- Lies between a stranded copper conductor and the brass bore that it is clamped in, so that the clamping screws do not cut the strands.
- Conductor: 120 mm², flexible, about 16 mm across.
- Bore: Ø18, 33 deep.
- Two M10 set screws press on it from one side, 10 and 25 mm from the bore's mouth, with about 5 kN each.
- Passes 400 A from strands to brass; damp air.
- Slipped in by hand. 20,000 a year.

The screws must dent this piece and not the strands, and the current must cross it, so it is soft copper. Silver plating keeps both faces conducting in damp air.

A plain tube does the job. Stock tube of 11/16 inch, 17.46 mm, with a 0.5 mm wall drops into the Ø18 bore with about half a millimetre to spare. Its 16.46 mm inside takes the strands without combing them thin. The wall is thin enough to fold down with the strands as the screws sink.

At 32 mm it covers both screws and ends 1 mm inside the mouth of the bore. It is sawn to length and tumbled, because a burr would catch the strands, then plated in a barrel.

The part in FreeCAD (millimetres):

```python
"""Reduction sleeve."""

import FreeCAD as App
import Part
from FreeCAD import Vector

IN = 25.4
SLEEVE_D, SLEEVE_WALL, SLEEVE_L = 11 / 16 * IN, 0.5, 32  # tube for 120 mm2 strands

outer = Part.makeCylinder(SLEEVE_D / 2, SLEEVE_L)
bore = Part.makeCylinder(SLEEVE_D / 2 - SLEEVE_WALL, SLEEVE_L)
sleeve = outer.cut(bore)

result = sleeve
Part.show(result)
```
